This part joins an aircraft's frame plate to a splayed leg. Datum: the point where the leg's axis meets the plate's underside. The axis runs down and outward, 25° off vertical.

- Frame plate: horizontal, 2.5 mm thick, with two 4.5 mm holes 9 mm either side of the datum, square to the plane of the lean. M4 screws come from above.
- Leg socket: starts 29.1 mm down the axis, with a face square to it. A spigot 11.96 mm across stands 4 mm up from that face, and an M6 screw on the axis reaches 16.5 mm past it.
- Seal: an O-ring 28 × 2 sits round the lowest 2 mm of your part, inside a 31 mm hole in the aircraft's skin.

Worst load is 157 N straight up at the foot, 149 mm outward from the datum. The seal keeps rain below. We build 320 a year, four per aircraft.

The O-ring asks for a round 28 mm body, so the part is turned from 6061 bar of that size, and its top is milled at 25 degrees to lie flat under the plate.

The foot's load makes 157 × 0.149 = 23.4 N m at the plate. The slanted top is 28 / cos 25° = 30.9 mm long, so the mount levers on an edge 15.4 mm from the screws. That edge bears 1,520 N. Less the foot's own push of 157 N, the screws share about 1,360 N, or 680 N for each M4, in threads 10 mm deep.

In the lower face a 12 mm bore takes the socket's spigot, so side load stays off the M6 thread. The bore is 4.5 mm deep and the spigot 4 mm, so the outer faces always meet first. Behind it lie 14.5 mm of M6 thread. The hole ends blind, so no water climbs through it. A 0.5 mm chamfer leads the O-ring on. The part is anodised against rain.

The model, in CadQuery:

```python
"""Leg mount. Z runs up along the leg's axis, and X points outward. The lower face is at Z = 0.5, and the brief's datum at Z = LEG_MOUNT_L, 29.6."""

import math
import cadquery as cq

PITCH = {2: 0.4, 2.5: 0.45, 3: 0.5, 4: 0.7, 5: 0.8, 6: 1}  # ISO metric coarse
LEAD = 0.5  # lead-in chamfer
LOWER_PLATE_Z = 328.5
LEG_SPLAY = 25
LEG_LENGTH = 324
LEG_MOUNT_D = 28
LEG_PILOT_D = 12
LEG_PILOT_L = 4
LEG_SCREW_Y = 9
LEG_STEP_H = 0.5
FOOT_TIP_R = 8
LEG_Z = FOOT_TIP_R + LEG_LENGTH * math.cos(math.radians(LEG_SPLAY))
LEG_MOUNT_L = (LOWER_PLATE_Z - LEG_Z) / math.cos(math.radians(LEG_SPLAY))
MOUNT_TOP = cq.Plane(
    origin=(0, 0, LEG_MOUNT_L),
    xDir=(math.cos(math.radians(LEG_SPLAY)), 0, -math.sin(math.radians(LEG_SPLAY))),
    normal=(math.sin(math.radians(LEG_SPLAY)), 0, math.cos(math.radians(LEG_SPLAY))),
)
MOUNT_SCREWS = [(0, way * LEG_SCREW_Y) for way in (1, -1)]


def drill(body, plane, points, d, depth, thread):
    """Tapped holes from the plane; depth and thread, the depth tapped, are signed along its normal."""
    for diameter, length in ((d - PITCH[d], depth), (d, thread)):
        tool = cq.Workplane(plane).pushPoints(points).circle(diameter / 2).extrude(length)
        body = body.cut(tool)
    return body


MOUNT_BAR_L = LEG_MOUNT_L + 8
LEG_PILOT_END = LEG_STEP_H + LEG_PILOT_L

mount = (
    cq.Workplane("XY", origin=(0, 0, LEG_STEP_H))
    .circle(LEG_MOUNT_D / 2)
    .extrude(MOUNT_BAR_L - LEG_STEP_H)
    .faces("<Z")
    .chamfer(LEAD)
)
mount = mount.cut(cq.Workplane(MOUNT_TOP).rect(3 * LEG_MOUNT_D, 3 * LEG_MOUNT_D).extrude(LEG_MOUNT_D))
mount = mount.cut(cq.Workplane("XY").circle(LEG_PILOT_D / 2).extrude(LEG_PILOT_END + LEAD))
mount = drill(mount, cq.Plane.XY(), [(0, 0)], 6, 23, 19.5)
mount = drill(mount, MOUNT_TOP, MOUNT_SCREWS, 4, -12.5, -10)

result = mount
```
